This is the lower half of the chamber round a paddle roller, 46 mm across and 174 mm long, in a floor robot's floating sweep head. Rental staff take it off by hand to clear hair from the roller. Datum is the roller's middle, 23 mm above the floor, with x to the rear and y to the right. The upper half meets it in the plane of the axis, with M3 threads at (-48, ±76) and (47.5, ±45). On the left sits a 22 x 7 mm bearing from y -90; on the right a drive spindle enters, 14.5 mm across, with a 21 mm bearing from y 90. Two guard wires of 1.6 mm have their legs at x -32.5 and 22.5, y ±30. Rubber skirts, 1.5 mm thick and 174 mm wide, are glued to the outside of the chamber's front and rear walls, with their tops 4 mm below the axis. The left end also has to slide on the floor, over sills, and meet the chassis edge that stops the rising head, 9 mm below the axis and outboard of y -101. Yearly need: 3,000.

It rubs on floors and hits sills, and needs a half bearing seat, so it is moulded in PA6-GF30 and parted in the plane of the axis.

The body is an open frame with 2.5 mm end walls, so dirt and paddles pass through. Its front wall ends 9 mm below the axis, higher than the rest, to let coarse dirt in. A 2.5 mm flange closes against the upper half. Four ears carry the screws out beyond the chamber, where two fingers can turn a thumb screw.

The left end is a hollow skid whose underside is 2 mm above the floor. It is 18 mm long there and widens to 36 mm within 7 mm of height, so it climbs small sills. Its outer part is cut down to 9 mm below the axis, where the chassis edge meets it.

Half of the left bearing's seat is moulded in. The right wall has only clearance round the spindle, which stays in the head when the guard comes off. Small ribs and bosses hold the wires in 1.7 mm holes.

The part in CadQuery (millimetres):

```python
"""Sweep guard. Lower half of the chamber. Four thumb screws free it; the roller then tilts down and is drawn out of the drive spindle.
The origin is the robot's, on the floor: the roller's middle is at x -140, y 0, z 23."""

import math
import cadquery as cq

FAR = 600
DRAFT = 1
RIB_DRAFT = 0.6
SMALL_COVE = 1.2
SIDES = (-1, 1)                                # left, right
CLEAR = {2: 2.4, 3: 3.4, 4: 4.5, 5: 5.5, 2.9: 3.2, 3.5: 3.9, 4.2: 4.6}


def pairs(*spots):
    """Each spot (x, y) and its image on the other side."""
    return [(x, side * y) for x, y in spots for side in SIDES]


SWEEP_X = -140
SWEEP_R = 23
SWEEP_HALF = 88.5
SLEEVE_L = 54
SLEEVE_GAP = 6
SWEEP_BEARING_Y = 90
SHOE_Y = 118.5
SPINDLE_BEARING = (12, 21, 5)
GUARD_FRONT = (-188, 76)
GUARD_REAR = (-92.5, 45)
GUARD_EAR = 5
GUARD_SCREWS = pairs(GUARD_FRONT, GUARD_REAR)
LEFT_SHOE_TOP = 14
WIRE_X = (-172.5, -117.5)
WIRE_D = 1.6


def tan(degrees):
    return math.tan(math.radians(degrees))


def section(x0, x1, y0, y1, z, r=0, inset=0.0):
    """A rectangular wire at height z, with corner radius r, drawn in by inset."""
    x0, x1, y0, y1 = x0 + inset, x1 - inset, y0 + inset, y1 - inset
    if not r:
        return cq.Wire.makePolygon([cq.Vector(x, y, z) for x, y in ((x0, y0), (x1, y0), (x1, y1), (x0, y1))], close=True)
    r -= inset
    m = r * (1 - math.sqrt(0.5))               # from the sides to the middle of a corner's arc
    return (
        cq.Workplane("XY", origin=(0, 0, z))
        .moveTo(x0, y0 + r)
        .threePointArc((x0 + m, y0 + m), (x0 + r, y0))
        .lineTo(x1 - r, y0)
        .threePointArc((x1 - m, y0 + m), (x1, y0 + r))
        .lineTo(x1, y1 - r)
        .threePointArc((x1 - m, y1 - m), (x1 - r, y1))
        .lineTo(x0 + r, y1)
        .threePointArc((x0 + m, y1 - m), (x0, y1 - r))
        .close()
        .val()
    )


def block(x0, x1, y0, y1, z0, z1, r=0, draft=0.0):
    """A block from z0 to z1; it narrows toward z1 by the draft."""
    return cq.Workplane(obj=cq.Solid.makeLoft([
        section(x0, x1, y0, y1, z0, r),
        section(x0, x1, y0, y1, z1, r, abs(z1 - z0) * tan(draft)),
    ], True))


def peg(y0, y1, d):
    """A cylinder of diameter d on the roller's axis, from y0 up to y1."""
    return cq.Workplane("XZ", origin=(SWEEP_X, y1, SWEEP_R)).circle(d / 2).extrude(y1 - y0)


SHOE_ROWS = [(2, 9, SHOE_Y - 2), (9, 18, SHOE_Y - 0.4), (SWEEP_R, 23, SHOE_Y)]      # height, half length, outer end


def shoe(inset=0.0):
    """The skid at the left end of the head."""
    rows = [(z + inset * share, half, end) for (z, half, end), share in zip(SHOE_ROWS, (1, 0.4, 0))]
    return cq.Workplane(obj=cq.Solid.makeLoft([
        section(SWEEP_X - half, SWEEP_X + half, -end, -(SWEEP_BEARING_Y + 7.2 + (SWEEP_R - z) * tan(RIB_DRAFT)), z, 3, inset)
        for z, half, end in rows
    ], True))


WIRE_Y = [side * (SLEEVE_L + SLEEVE_GAP) / 2 for side in SIDES]

flange = (
    cq.Workplane("XY", origin=(0, 0, SWEEP_R - 2.5))
    .polyline([(-182, 85), (-102.5, 85), (-102.5, 56), (-97.5, 52),
               (-97.5, -52), (-102.5, -56), (-102.5, -85), (-182, -85)])
    .close()
    .extrude(2.5)
    .edges("|Z and (<Y or >Y)").fillet(4)
    .edges("|Z and >X").fillet(3)
)

part = (
    block(SWEEP_X - 28, SWEEP_X + 28, -SWEEP_HALF - 2.5, SWEEP_HALF + 2.5, SWEEP_R, 9, draft=RIB_DRAFT)
    .union(flange)
    .edges(cq.selectors.BoxSelector((SWEEP_X - 29, -1, SWEEP_R - 3), (SWEEP_X + 29, 1, SWEEP_R - 2)))
    .fillet(SMALL_COVE)
)

# The ears carry the thumb screws out from the skirts, to where two fingers close on them.
for way, spot in ((-1, GUARD_FRONT), (1, GUARD_REAR)):
    for x, y in pairs(spot):
        x0, x1 = sorted((x + way * GUARD_EAR, x - way * 14))
        part = part.union(block(x0, x1, y - 6, y + 6, SWEEP_R, SWEEP_R - 2.5, 4, DRAFT))

# The left skid, and the lower half of the housing round the roller's bearing
seat_r = 22.2 / 2 + 2.5
housing = (
    cq.Workplane("XZ", origin=(SWEEP_X, 1.6 - SWEEP_BEARING_Y, SWEEP_R))
    .moveTo(-seat_r, 0)
    .threePointArc((0, -seat_r), (seat_r, 0))
    .close()
    .extrude(10.2)
)
part = part.union(shoe()).union(housing)

# The chamber, the hollow of the skid, and the room over the skid's outer part, for the chassis edge that stops the rising head
part = (
    part
    .cut(block(SWEEP_X - 25.5, SWEEP_X + 25.5, -SWEEP_HALF, SWEEP_HALF, SWEEP_R, 8, draft=-RIB_DRAFT))
    .cut(shoe(2))
    .cut(block(-FAR, FAR, -FAR, -SWEEP_BEARING_Y - 10.7, LEFT_SHOE_TOP, SWEEP_R + 1, draft=-RIB_DRAFT))
)

# The front wall ends higher
mouth = (
    cq.Workplane("XZ")
    .polyline([(SWEEP_X - 29, 14), (SWEEP_X - 25, 14), (SWEEP_X - 14, 8.5), (SWEEP_X - 29, 8.5)])
    .close()
    .extrude(SWEEP_HALF + 3, both=True)
)
part = part.cut(mouth)

# Ribs and bosses for the wires
for y in WIRE_Y:
    boss = cq.Workplane("XY", origin=(WIRE_X[0], y, SWEEP_R - 7)).circle(4.6 / 2).extrude(6, taper=-RIB_DRAFT)
    part = (
        part
        .union(block(SWEEP_X + 20.2, SWEEP_X + 26.5, y - 2.2, y + 2.2, 14, SWEEP_R, draft=-RIB_DRAFT))
        .union(boss)
    )

# The bearing's seat; the right wall passes round the spindle's flange and its first bearing.
part = (
    part
    .cut(peg(-SWEEP_BEARING_Y - 7.1, 0.1 - SWEEP_BEARING_Y, 22.2))
    .cut(peg(-SWEEP_BEARING_Y - 10, 0, 17))
    .cut(peg(SWEEP_HALF, SWEEP_BEARING_Y, 17))
    .cut(peg(SWEEP_BEARING_Y - 0.3, SWEEP_BEARING_Y + 2, SPINDLE_BEARING[1] + 0.6))
)

screw_holes = (
    cq.Workplane("XY", origin=(0, 0, SWEEP_R - 3))
    .pushPoints(GUARD_SCREWS)
    .circle(CLEAR[3] / 2)
    .extrude(3)
)
wire_holes = (
    cq.Workplane("XY", origin=(0, 0, 10))
    .pushPoints([(x, y) for x in WIRE_X for y in WIRE_Y])
    .circle((WIRE_D + 0.1) / 2)
    .extrude(SWEEP_R - 10)
)

result = part.cut(screw_holes).cut(wire_holes)
```
